Please design the shaft that carries the drive from a toy's gearbox to a gear on each flank.

Take the centre plane as datum. The gearbox's output gear has a sleeve from −14.3 to +14.3 mm. The sleeve's outside, 5 mm across, runs in the housing, so the shaft itself needs no bearing. A flank gear butts on each end of the sleeve with a 6.6 mm hub, and its outer face is at 25.8. The bores in sleeve and hubs will be made to suit your shaft.

The shaft goes in from one side after the housing is closed, by hand. The flank gears must stay on by their grip alone.

In the sun the shaft passes 9.3 mN·m, and 15 at stall. The worst case is a finger: 10 N on a wheel's tread with the other flank held, which is 0.28 N·m here. The toy is used outdoors. 100,000 a year.

The shaft has to slide through the sleeve and still turn with it, so its section cannot be round. A hexagon needs no flat or key to be cut and comes as drawn bar.

At 2.5 mm across flats it is 2.9 across corners, which leaves about 1 mm of plastic inside the 5 mm sleeve. The finger's 0.28 N·m on a torsion modulus of 0.19 × 2.5³ = 2.97 mm³ gives 94 MPa, below the roughly 135 MPa at which S235 yields in shear.

The length is 42 mm. Each end then stands 21 − 14.3 = 6.7 mm into its flank gear for the press grip, and stops short of the gear's outer face.

The bar is sawn to length and tumbled, so that its ends enter the bores without shaving them. Nickel plating keeps rust off outdoors. There are no other features.

The part in build123d (millimetres):

```python
"""Cross shaft."""

from math import atan2, cos, pi, radians, sin, tan
from build123d import *

PLAN = Plane.XY


def polar(radius, angle, centre=(0, 0)):
    return centre[0] + radius * cos(radians(angle)), centre[1] + radius * sin(radians(angle))


HEX = 2.5
HEX_LENGTH = 42.0


def outline(points, inset=0.0):
    """A face through corners (u, v) or (u, v, radius), its sides moved in by inset."""
    if sum(a[0] * b[1] - b[0] * a[1] for a, b in zip(points, points[1:] + points[:1])) < 0:
        points = points[::-1]
    corners = []
    for before, here, after in zip(points[-1:] + points[:-1], points, points[1:] + points[:1]):
        corner = Vector(here[:2])
        come, go = (corner - Vector(before[:2])).normalized(), (Vector(after[:2]) - corner).normalized()
        corner += Vector(-come.Y - go.Y, come.X + go.X) * inset / (1 + come.dot(go))
        turn = atan2(come.cross(go).Z, come.dot(go))
        reach = max(here[2] - inset * turn / abs(turn), 0.1) * abs(tan(turn / 2)) if len(here) > 2 else 0
        corners.append((corner - come * reach, come, corner + go * reach))
    edges = []
    for (start, way, end), following in zip(corners, corners[1:] + corners[:1]):
        if start != end:
            edges.append(Edge.make_tangent_arc(start, way, end))
        edges.append(Edge.make_line(end, following[0]))
    return Face(Wire(edges))


def regular(sides, across_flats, at=(0, 0), phase=0):
    return [polar(across_flats / 2 / cos(pi / sides), phase + 360 * k / sides, at) for k in range(sides)]


def hexagon(across_flats, at=(0, 0)):
    return regular(6, across_flats, at)


def drafted(sketch, start, end, draft, edge, on, mode):
    """sketch(inset), drawn out from start to end. It narrows by the draft, and its far edge is chamfered by edge."""
    if not draft and not edge:
        return extrude(on.offset(start) * sketch(0), end - start, dir=on.z_dir, mode=mode)
    way, shoulder = (1 if end > start else -1), abs(end - start) - abs(edge)
    lean = shoulder * tan(radians(draft))
    levels = [(start, 0), (start + way * shoulder, lean)] + [(end, lean + edge)] * bool(edge)
    return loft([on.offset(height) * sketch(inset) for height, inset in levels], ruled=True, mode=mode)


def slab(points, start, end, draft=0.0, edge=0.0, on=PLAN, mode=Mode.ADD, inset=0.0):
    return drafted(lambda more: outline(points, inset + more), start, end, draft, edge, on, mode)


with BuildPart() as shaft:
    slab(hexagon(HEX), -HEX_LENGTH / 2, HEX_LENGTH / 2)

result = shaft.part
```
